Design the nose that carries a camera's pan servo ahead of a small rover's chassis. Measured from the floor under the axle (x forward, y left, z up, mm), the servo's ears rest at z 37.1; its case is 22.4 x 12, centred on x 65, y 0, and reaches 15.6 below the ears. The ear holes lie at y ±13.9, and the lead leaves the left end 12.5 below the ears. A lid above is held by an M2 screw through the left ear.

The chassis offers two posts ending at z 30.2, with 5.6 mm spigots 1.8 high at x 35.7, y ±7.5, whose spacing may be off by 0.2, and M3 screws coming down through them. Below z 21.2 sits a flat caster plate, held by an M3 screw at x 51, y 0, and located by the round collars of the posts' lock nuts, which enter two 5.4 mm holes in it; its ball at x 73 pushes up with 45 N when someone leans on the camera with 50 N. Twenty a year, used indoors.

A lean puts 50 N on the servo's ears, and the ball returns 45 N almost directly below, so the box is a short column and the link to the chassis can be light. Two ribs do that, 8 mm wide at the posts and 2 mm at the box, over a 4.5 mm floor.

It is printed in PLA on its flat underside. The pocket, 12.7 x 23.3, runs right through, and the caster plate closes it. Its thick ends, nearly 5 mm, carry the ears and their screws. A groove lets the lead slide down to a window in the left end, which also admits the lid's nut.

The right spigot enters a round 5.8 mm seat and places the nose. The left one enters a slot 0.4 longer, so spacing errors don't jam it. Lock nuts sit in hexagon pockets 2.7 deep from below, with roofs bridged in straight lines round the screw holes. The nuts are 4 mm high, so their collars stand 1.3 out and locate the caster plate.

CAD program (FreeCAD, mm):

```python
"""Servo box. The nose: a pocket for the pan servo, two ribs back to the chassis' posts, and a rounded prow."""

import math

import FreeCAD as App
import Part
from FreeCAD import Vector

PAN_X = 65
M3_HOLE = 3.4
M3_NUT_AF = 5.5
NUT_PLAY = 0.35
INSERT_D = 4
M2_NUT_AF = 4
PILOT_2 = 1.6  # for 2 mm tapping screws
CLEAR_2 = 2.3
LEAD_IN = 0.4
LAYER = 0.3
PILOT_PLAY = 0.2  # on the diameter of what locates a printed piece
SERVO_L = 41.3  # of a drive servo in the chassis, not the pan servo; the posts begin where its bay ends
SERVO_AXIS = 10.3  # from the nearer end of the drive servo's case
SERVO_MID = SERVO_L / 2 - SERVO_AXIS
SERVO_BAY = 42.2
NOSE_HALF, SLOT_HALF = 11.5, 3.5
POST_REAR, POST_FRONT, POST_SEAT_Z = SERVO_MID + SERVO_BAY / 2, 40, 30.2
POST_SCREWS = [((POST_REAR + POST_FRONT) / 2, side * (NOSE_HALF + SLOT_HALF) / 2) for side in (-1, 1)]
SPIGOT_D, SPIGOT_H = 5.6, 1.8  # each post enters the nose
SPIGOT_SLOT = 0.4  # the left seat is this much longer across the nose, and takes up the scatter of the posts' distance
MICRO_HOLES = 27.8
NOSE_Z, BOX_TOP = 21.2, 37.1
BOX_L, BOX_W = 33, 16
BOX_POCKET = (12.7, 23.3)
BOX_NOTCH = 3.6
LEAD_WAY, LEAD_GROOVE = M2_NUT_AF + NUT_PLAY, 3.8  # window for the lead and the lid's nut
LID_NUT_Z = 29
NOSE_FLOOR = 4.5  # between the ribs
NOSE_SCREW_X, NOSE_NUT_SINK = 51, 2.7
NOSE_TIP, NOSE_SKIRT, NOSE_BROW = 82.5, 1.5, 14
RIB_END_W = 2  # the ribs grow thin toward the box
UP = Vector(0, 0, 1)


def block(x0, x1, y0, y1, z0, z1):
    """A box between two corners."""
    return Part.makeBox(x1 - x0, y1 - y0, z1 - z0, Vector(x0, y0, z0))


def post(d, z0, z1, places=((0, 0),)):
    """Upright cylinders."""
    return [Part.makeCylinder(d / 2, z1 - z0, Vector(x, y, z0)) for x, y in places]


def polygon(points):
    """A closed wire through the points."""
    points = [Vector(*p) for p in points]
    return Part.makePolygon(points + points[:1])


def rectangle(x0, x1, y0, y1, z):
    """A level rectangular wire."""
    return polygon([(x0, y0, z), (x1, y0, z), (x1, y1, z), (x0, y1, z)])


def rounded_rectangle(x0, x1, y0, y1, r, z):
    """A level rectangular wire with round corners."""
    return Part.Wire([
        Part.makeLine(Vector(x0 + r, y0, z), Vector(x1 - r, y0, z)),
        Part.makeCircle(r, Vector(x1 - r, y0 + r, z), UP, 270, 360),
        Part.makeLine(Vector(x1, y0 + r, z), Vector(x1, y1 - r, z)),
        Part.makeCircle(r, Vector(x1 - r, y1 - r, z), UP, 0, 90),
        Part.makeLine(Vector(x1 - r, y1, z), Vector(x0 + r, y1, z)),
        Part.makeCircle(r, Vector(x0 + r, y1 - r, z), UP, 90, 180),
        Part.makeLine(Vector(x0, y1 - r, z), Vector(x0, y0 + r, z)),
        Part.makeCircle(r, Vector(x0 + r, y0 + r, z), UP, 180, 270),
    ])


def seat(d, depth, x, y, z):
    """A blind round seat with a chamfered mouth, below height z."""
    return [
        Part.makeCylinder(d / 2, depth, Vector(x, y, z - depth)),
        Part.makeCone(d / 2, d / 2 + 0.3, 0.3, Vector(x, y, z - 0.3)),
    ]


def bridged(hole, span, layer, x, y, z):
    """A slot and then a square, one layer each, above height z: a pocket's roof prints round a hole in straight bridges."""
    return [
        block(x - hole / 2, x + hole / 2, y - span / 2, y + span / 2, z, z + layer),
        block(x - hole / 2, x + hole / 2, y - hole / 2, y + hole / 2, z, z + 2 * layer),
    ]


def lead_in(size, z, place=(0, 0), depth=LEAD_IN):
    """A 45 degree chamfer round the mouth of a rectangular pocket that opens upward at height z."""
    x, y = place
    dx, dy = size[0] / 2, size[1] / 2
    mouth = rectangle(x - dx - depth, x + dx + depth, y - dy - depth, y + dy + depth, z)
    bottom = rectangle(x - dx, x + dx, y - dy, y + dy, z - depth)
    return Part.makeLoft([bottom, mouth], True, True)


def prow(z):
    """The round outline of the nose's tip, at height z."""
    return rounded_rectangle(NOSE_TIP - 2 * NOSE_HALF, NOSE_TIP, -NOSE_HALF, NOSE_HALF, NOSE_HALF - 0.3, z)


rear, front = PAN_X - BOX_W / 2, PAN_X + BOX_W / 2
seat_d, seat_depth = SPIGOT_D + PILOT_PLAY, SPIGOT_H + 0.3

outline = rounded_rectangle(rear, front, -BOX_L / 2, BOX_L / 2, 0.5, NOSE_Z)
box = Part.Face(outline).extrude(Vector(0, 0, BOX_TOP - NOSE_Z))

# ribs
side = polygon([
    (POST_REAR, -NOSE_HALF, NOSE_Z),
    (rear, -NOSE_HALF, NOSE_Z),
    (rear, -NOSE_HALF, BOX_TOP),
    (POST_FRONT + 0.3, -NOSE_HALF, POST_SEAT_Z),
    (POST_REAR, -NOSE_HALF, POST_SEAT_Z),
])
ribs = Part.Face(side).extrude(Vector(0, 2 * NOSE_HALF, 0))
floor_z = NOSE_Z + NOSE_FLOOR
gap = polygon([
    (POST_REAR, -SLOT_HALF, floor_z),
    (POST_FRONT, -SLOT_HALF, floor_z),
    (rear, RIB_END_W - NOSE_HALF, floor_z),
    (rear, NOSE_HALF - RIB_END_W, floor_z),
    (POST_FRONT, SLOT_HALF, floor_z),
    (POST_REAR, SLOT_HALF, floor_z),
])
box = box.fuse(ribs).removeSplitter()
box = box.cut(Part.Face(gap).extrude(Vector(0, 0, BOX_TOP - NOSE_Z))).removeSplitter()

skirt = Part.Face(prow(NOSE_Z)).extrude(Vector(0, 0, NOSE_SKIRT))
box = box.fuse(skirt).removeSplitter()
brow = rounded_rectangle(front + 0.3 - BOX_W / 2, front + 0.3, -NOSE_BROW, NOSE_BROW, 1, BOX_TOP)
box = box.fuse(Part.makeLoft([prow(NOSE_Z + NOSE_SKIRT), brow], True, True)).removeSplitter()

pocket_x, pocket_y = BOX_POCKET[0] / 2, BOX_POCKET[1] / 2
cuts = [
    block(PAN_X - pocket_x, PAN_X + pocket_x, -pocket_y, pocket_y, NOSE_Z, BOX_TOP),
    block(PAN_X - BOX_NOTCH / 2, PAN_X + BOX_NOTCH / 2, -BOX_L / 2, 0, BOX_TOP - BOX_NOTCH, BOX_TOP),
    lead_in(BOX_POCKET, BOX_TOP, (PAN_X, 0)),
    block(PAN_X - LEAD_WAY / 2, PAN_X + LEAD_WAY / 2, 0, BOX_L / 2, NOSE_Z, LID_NUT_Z),  # the lead leaves here
    block(PAN_X - LEAD_GROOVE / 2, PAN_X + LEAD_GROOVE / 2, 0, MICRO_HOLES / 2 - 1, NOSE_Z, BOX_TOP),  # and slides down here
]
cuts += post(CLEAR_2, LID_NUT_Z, BOX_TOP, [(PAN_X, MICRO_HOLES / 2)])
cuts += post(PILOT_2, NOSE_Z + 3, BOX_TOP, [(PAN_X, -MICRO_HOLES / 2)])
cuts += post(M3_HOLE, NOSE_Z, POST_SEAT_Z, POST_SCREWS)
cuts += seat(seat_d, seat_depth, *POST_SCREWS[0], POST_SEAT_Z)  # the right post's spigot places the nose
for tool in cuts:
    box = box.cut(tool)
box = box.removeSplitter()

# the left one stands in a slot and sets only its heading
x, y = POST_SCREWS[1]
r, y0, y1 = seat_d / 2, y - SPIGOT_SLOT / 2, y + SPIGOT_SLOT / 2
slot = Part.Wire([
    Part.makeLine(Vector(x + r, y0, POST_SEAT_Z), Vector(x + r, y1, POST_SEAT_Z)),
    Part.makeCircle(r, Vector(x, y1, POST_SEAT_Z), UP, 0, 180),
    Part.makeLine(Vector(x - r, y1, POST_SEAT_Z), Vector(x - r, y0, POST_SEAT_Z)),
    Part.makeCircle(r, Vector(x, y0, POST_SEAT_Z), UP, 180, 360),
])
box = box.cut(Part.Face(slot).extrude(Vector(0, 0, -seat_depth))).removeSplitter()
centre = Vector(x, y, POST_SEAT_Z)
mouth = [
    e for e in box.Edges
    if abs(e.CenterOfMass.z - POST_SEAT_Z) < 0.001 and e.CenterOfMass.distanceToPoint(centre) < r + 0.1
]
box = box.makeChamfer(0.3, mouth)

# the ball holder's plate shuts the nuts into these pockets
nut_r = (M3_NUT_AF + NUT_PLAY) / 2 / math.cos(math.radians(30))
cuts = []
for x, y in POST_SCREWS:
    corners = [math.radians(60 * i) for i in range(6)]
    nut = polygon([(x + nut_r * math.cos(a), y + nut_r * math.sin(a), NOSE_Z) for a in corners])
    cuts.append(Part.Face(nut).extrude(Vector(0, 0, NOSE_NUT_SINK)))
    cuts += bridged(M3_HOLE, M3_NUT_AF + NUT_PLAY, LAYER, x, y, NOSE_Z + NOSE_NUT_SINK)
cuts += post(INSERT_D, NOSE_Z, NOSE_Z + NOSE_FLOOR, [(NOSE_SCREW_X, 0)])
for tool in cuts:
    box = box.cut(tool)

result = box.removeSplitter()
Part.show(result)
```
